Two of these face each other in a robot's gripper. They hold suspect objects and also pick up tools.

Datum: the driven link's pin; x toward the tip, y away from the other finger.
- Two links, each with an 8 mm thick tongue and a 4 mm pin: at (0, 0) and (−10, 15). They swing from −7° to 61° to the finger.
- With the jaws shut, the gripping plane is at y = −15.5. A rubber pad 70 × 22 × 2 mm, bonded on, makes the contact, centred at x = 44.
- A steel docking plate, 38 × 22 mm, sits on the outer side, centred at (27, 9) and falling 22.8° toward the tip. It has six M2 screws in two rows, 15 mm apart and 14 mm in pitch.
- 500 N grip anywhere on the pad, which the jaws reach at their widest, and 98 N sideways from a 20 kg load.
- The tip should be slim enough for narrow gaps. 120 a year.

The grip bends the finger most near the knuckle, so the finger is a wedge: deep at the pins, with a slim tip. I mill it from 7075-T6 plate, 24 mm wide, which leaves 1 mm beside the pad all along.

The gripping face lies at y = −13.5 and the 2 mm pad brings it to the gripping plane. From x = 46 outward only 7 to 8 mm of depth remains, so the tip goes into narrow gaps. With 500 N at the pad's end that section sees 500 × 33 / (24 × 8² / 6) = 64 MPa.

The sloping back carries the docking plate on six M2 threads.

At the knuckle an 8.2 mm slot makes a fork for both tongues, with legs 6.9 mm thick. Behind the outer pin's hole only 0.9 mm of metal is left. With the jaws near shut the grip pushes that pin the other way, toward the tip. At their widest it pushes along the thin wall and so pulls on it, with up to 500 × 79 / (10 × sin 61° + 15 × cos 61°) = 2470 N. Even a ring of only 0.9 mm all round the hole would see 2470 / (2 × 0.9 × 2 × 6.9) = 99 MPa, and 7075-T6 yields near 500. The two pin holes are reamed in line through both legs, 0.02 mm under size, so the pins are tight here and the links turn on them.

CAD program (CadQuery, mm):

```python
"""Finger. The origin is the crank link's pin; the jaw faces -y."""

import math
import cadquery as cq

TAP_DEPTH = {2: 6, 2.5: 8, 3: 9, 4: 11, 5: 13, 6: 15, 8: 22}
PRESS = 0.02
GUIDE_OFFSET = (-10, 15)
FINGER_IN, JAW_PAD = 15.5, 2
FINGER_BACK = ((8, 17), (46, 1))  # the sloping back of a finger, from its knuckle
FINGER_SCREWS = [(x, y) for x in (-14, 0, 14) for y in (-7.5, 7.5)]

(x0, y0), (x1, y1) = FINGER_BACK
FINGER_PLATE = cq.Plane(
    origin=((x0 + x1) / 2, (y0 + y1) / 2, 0),
    xDir=(x1 - x0, y1 - y0, 0),
    normal=(y0 - y1, x1 - x0, 0),
)

face, (gx, gy) = JAW_PAD - FINGER_IN, GUIDE_OFFSET

# corners (x, y, rounding radius)
corners = [
    (6, face, 0),
    (80, face, 0),
    (78, face + 7, 2),
    (x1, face + 8, 3.2),
    (x1, y1, 0),
    (x0, y0, 0),
    (gx - 8, gy + 7, 6),
    (-4, -5.5, 5),
    (6, -6, 3.2),
]
finger = cq.Workplane("XY").polyline([(x, y) for x, y, _ in corners]).close().extrude(12, both=True)
for x, y, radius in corners:
    if radius:
        finger = finger.edges(cq.selectors.NearestToPointSelector((x, y, 0))).fillet(radius)

finger = finger.cut(cq.Workplane("XY").box(35.5, 50, 8.2, centered=(False, False, True)).translate((-30, -20, 0)))
for z in (11, -12):  # the knuckle steps in from the jaw
    finger = finger.cut(cq.Workplane("XY").box(36, 50, 1, centered=False).translate((-30, -20, z)))

finger = finger.cut(
    cq.Workplane("XY").pushPoints([(0, 0), GUIDE_OFFSET]).circle((4 - PRESS) / 2).extrude(12, both=True)
)
finger = finger.cut(cq.Workplane(FINGER_PLATE).pushPoints(FINGER_SCREWS).circle(2 / 2).extrude(-TAP_DEPTH[2]))

result = finger
```
